Inside an arc tube, a sliding sleeve must enclose and quench the arc of up to 1.3 kA that a 12 kV switch draws as it opens. z counts along the tube from its pivot (mm).
- At rest the sleeve sits against a bush at z 8. A catch draws it out by 70, with up to 90 N.
- The tube's bore steps from 21 to 18.4 at z 84 and from 17.8 to 14.8 at z 114; it narrows to 14.5 at the tube's end, z 126.
- A return spring, 15 inside and 17 outside, pushes the sleeve back from the step at z 114.
- A 4 mm rod with a 5 mm tip runs inside. It is let go after 26 of draw, and its tip then rests at z 99.
- A socket closes the sleeve's front: plug 8.95 across from z 114 to 126, held by a 3 mm cross pin at z 120. Its fingers, 6.6 across, reach back to z 92 and must be free to spread.
- Gas must escape outside the tube.
- 6,000 a year.

Acetal gives off gas when an arc touches it, and that gas cools the arc. So the sleeve is acetal, with a bore of only 5.5 mm, 0.25 mm clear of the rod's tip all round. Fully drawn, the fingers stand at z 92 + 70 = 162 and the tip at 99: a gap of 63 mm, nearly all of it in the narrow bore.

From z 90 the bore widens to 9 mm, which seats the socket's plug and leaves the fingers 1.2 mm all round. Four 4 mm vents at z 108 are clear of the tube after 20 mm of draw, before the rod lets go at 26.

The 20.7 mm head gives the spring its seat. Its front face, at z 14, meets the tube's step after exactly 70 mm. The 14 mm shank slides in the 14.5 mm nose. At the vents, 90 N on 50 mm² is under 2 MPa.

It is turned from rod and drilled from both ends. Moulding would need a slender core pin, 82 mm long in the narrow part.

The model, in OpenSCAD:

```openscad
// Arc liner.
// The arc boils gas off its bore; that blows along the arc and out of four vents, which have left the tube when the contacts part

$fn = 96;

BUSH_HALF = 8;
TUBE_NOSE = 126;
LINER_D = 14;
LINER_BORE = 5.5;
CHAMBER_D = 9;
CHAMBER_FROM = 90;
VENT_D = 4;
VENT_AT = 108;
SOCKET_PIN_D = 3;
SOCKET_PIN_AT = 120;
LINER_SEAT = BUSH_HALF + 6;
SEAT_D = 20.7;
LEAD = 0.3;
eps = 0.01;

// The turned body, with both outer ends chamfered by LEAD.
module body() {
    rotate_extrude()
        polygon([
            [SEAT_D / 2 - LEAD, BUSH_HALF],
            [SEAT_D / 2, BUSH_HALF + LEAD],
            [SEAT_D / 2, LINER_SEAT],
            [LINER_D / 2, LINER_SEAT],
            [LINER_D / 2, TUBE_NOSE - LEAD],
            [LINER_D / 2 - LEAD, TUBE_NOSE],
            [LINER_BORE / 2, TUBE_NOSE],
            [LINER_BORE / 2, BUSH_HALF]
        ]);
}

// A hole along x, right across the liner at height z.
module cross_drill(d, z) {
    translate([0, 0, z])
        rotate([0, 90, 0])
            cylinder(d = d, h = LINER_D + 2, center = true);
}

module arc_liner() {
    difference() {
        body();
        translate([0, 0, CHAMBER_FROM])
            cylinder(d = CHAMBER_D, h = TUBE_NOSE - CHAMBER_FROM + eps);
        for (a = [0, 90])
            rotate([0, 0, a])
                cross_drill(VENT_D, VENT_AT);
        cross_drill(SOCKET_PIN_D, SOCKET_PIN_AT);
    }
}

arc_liner();
```
